A camera lift's arm swings about this fixed pivot, which also holds still the worm wheel that the arm's motor climbs round. Measure from the inner face of a 5 mm aluminium side plate, to which the pivot is fixed. The arm's first 12 mm plastic bush begins at 14 mm, with an O-ring behind it that seals on the pivot. The wheel's hub, with a 12 mm bore and a 4 mm keyway, lies from 21.7 to 39.2 mm, and a second 12 mm bush from 39.4 to 43.4 mm. The wheel slips at 13 N m, so no more torque than that arrives. The plate end is wet with sewage, and the bushes must not wander off the pivot. One goes into each of 300 lifts a year.

Torque enters at the hub and must leave through the plate. I turn the pivot in one piece from stainless 303, which gives the bushes and the O-ring a smooth journal that does not rust. It is 11.95 mm across and runs through both bushes, so the wheel is supported on each side. A circlip groove beyond the second bush keeps everything on.

The keyseat is 4 mm wide, 14 mm long and 2.5 mm deep. At 13 N m the key carries 13 / 0.006 = 2,170 N, or about 100 MPa on its 10 mm of straight flank.

Toward the plate the pivot swells to a 28.5 mm collar, which faces the first bush with 0.2 mm of play, then tapers to a 22 mm end face. Screws alone would have to hold the torque by friction. Two 4 mm dowels on a 15 mm circle take it instead: 13 / 0.015 = 870 N each, 43 MPa in the plate. Four M3 screws only clamp.

The part in CadQuery (millimetres):

```python
"""Keyed trunnion. z runs along its axis toward the side plate, whose inner face is at z = 37.2."""

from math import cos, radians, sin, tan
import cadquery as cq

SLIP = 0.05
UNDER = 0.02
PITCH = {3: 0.5}  # ISO 261
ARM_BOSS = 23
JOURNAL = 12
STEADY_X = 5.2
TRUNNION_PCD = 16
TRUNNION_DOWEL = (4, 12)
DOWEL_PCD = 15
PLATE_X = 37.2
PLATE_T = 5
TRUNNION_SCREW = (3, 12)


def polar(r, angle):
    return r * cos(radians(angle)), r * sin(radians(angle))


TRUNNION_DOWELS = [polar(DOWEL_PCD / 2, a) for a in (90, 270)]
TRUNNION_SCREWS = [polar(TRUNNION_PCD / 2, a) for a in (-150, -30, 30, 150)]


def holes(places, *steps):
    """Cutters for stepped holes down from the side plate's outer face, from steps (diameter, depth)."""
    corners = [(0, -steps[0][1])] + [(d / 2, -depth) for d, depth in steps]
    cutter = cq.Workplane("XZ").polyline(corners).close().revolve(360, (0, 0), (0, 1)).val()
    return (
        cq.Workplane("XY", origin=(0, 0, PLATE_X + PLATE_T))
        .pushPoints(places)
        .eachpoint(lambda place: cutter.moved(place), useLocalCoordinates=True)
    )


def drilled(d, depth, start=0):
    return (d, start), (d, depth), (0, depth + d / 2 / tan(radians(59)))


def tapped(d, depth, start=0):
    return (d, start), (d, depth), *drilled(d - PITCH[d], depth + 2 * PITCH[d], depth)


def keyseat(width, length, floor, z):
    """A DIN 6885 keyseat on the +x side of a shaft."""
    return cq.Workplane("YZ", origin=(floor, 0, z)).slot2D(length, width, 90).extrude(2 * width)


def trunnion(clip):
    """clip: the face that its circlip bears on."""
    r, end = (JOURNAL - SLIP) / 2, clip - 2.5
    return (
        cq.Workplane("XZ")
        .polyline([
            (0, end), (r - 0.4, end), (r, end + 0.4),
            (r, clip - 1.1), (11.5 / 2, clip - 1.1), (11.5 / 2, clip), (r, clip),
            (r, ARM_BOSS + 0.4), (28.5 / 2, ARM_BOSS + 0.4), (28.5 / 2, ARM_BOSS + 1.4),
            (22 / 2, PLATE_X), (0, PLATE_X),
        ])
        .close()
        .revolve(360, (0, 0), (0, 1))
    )


screw_d, screw_length = TRUNNION_SCREW
d, length = TRUNNION_DOWEL

result = (
    trunnion(-STEADY_X - 1)
    .cut(holes(TRUNNION_SCREWS, *tapped(screw_d, screw_length + 2 * PITCH[screw_d], PLATE_T)))
    .cut(keyseat(4, 14, 3.5, 7.5))
    .cut(holes(TRUNNION_DOWELS, *drilled(d - UNDER, length + 1, PLATE_T)))
)
```
